Two counter-rotating wheels throw table tennis balls. We need the running surface for their aluminium hubs.

The datum is the hub's axis and the middle of its width. The rim is 45 mm across outside and 40 mm inside, and 16 mm wide. A 4 mm web closes it on one side, from z = 4 to 8; the other side is open. Twelve radial holes of 4 mm pierce the rim at z = -2, evenly spaced. The finished wheel measures 55 mm. The two wheels' axes are 91 mm apart, and a 40 mm ball of 2.7 g is driven through between them.

The surface has to grip a smooth, dry plastic ball within a few milliseconds without marking it, and must stay on at 10,000 rpm in either direction. It works indoors. Each robot has two, so 8,000 a year.

Between the wheels 91 - 55 = 36 mm remain, so a 40 mm ball is squeezed by 2 mm from each side. The surface should take up most of that. I make it 5 mm thick, in soft silicone, which grips a dry ball and leaves no marks. The outer edges are rounded by 1 mm.

At 10,000 rpm the surface runs at 28.8 m/s. The tread then pulls on itself with 1,100 x 28.8² = 0.9 MPa and would stretch and lift if it were only slipped on. So it is moulded and cured directly on the primed hub. It also flows through the twelve holes into a lining 1.5 mm thick inside the rim, as far as the web. These keys hold it mechanically if the bond should fail somewhere, and twelve of 12.6 mm² each also carry the drive both ways.

Curing on the hub makes the tread run true with it.

CAD program (OpenSCAD, mm):

```openscad
// Tread.

$fn = 96;

WALL = 2.5;
WHEEL_D = 55;
WHEEL_WIDTH = 16;
WHEEL_WEB = 4;
TREAD = 5;
// the tread runs through holes in the rim into a lining
TREAD_KEYS = 12;
TREAD_KEY = 4;
TREAD_KEY_Z = -2;
TREAD_LINING = 1.5;
TREAD_ROUND = 1;

// A pin of diameter d along x, from the radius root to the radius tip.
module peg(z, d, root, tip) {
    translate([root, 0, z])
        rotate([0, 90, 0])
            cylinder(d = d, h = tip - root);
}

// Through the rim, from the radius inner.
module tread_keys(inner) {
    for (k = [0 : TREAD_KEYS - 1])
        rotate([0, 0, 360 * (k + 0.5) / TREAD_KEYS])
            peg(TREAD_KEY_Z, TREAD_KEY, inner, WHEEL_D / 2 - TREAD + 1);
}

// vulcanised onto the primed rim, and keyed through it
module tread() {
    r = WHEEL_D / 2;
    half = WHEEL_WIDTH / 2;
    inner = r - TREAD - WALL;

    rotate_extrude() {
        hull() {
            translate([r - TREAD, -half])
                square([TREAD - TREAD_ROUND, WHEEL_WIDTH]);
            for (side = [-1, 1])
                translate([r - TREAD_ROUND, side * (half - TREAD_ROUND)])
                    circle(TREAD_ROUND);
        }
        translate([inner - TREAD_LINING, -half])
            square([TREAD_LINING, WHEEL_WIDTH - WHEEL_WEB]);
    }
    tread_keys(inner - 1);
}

tread();
```
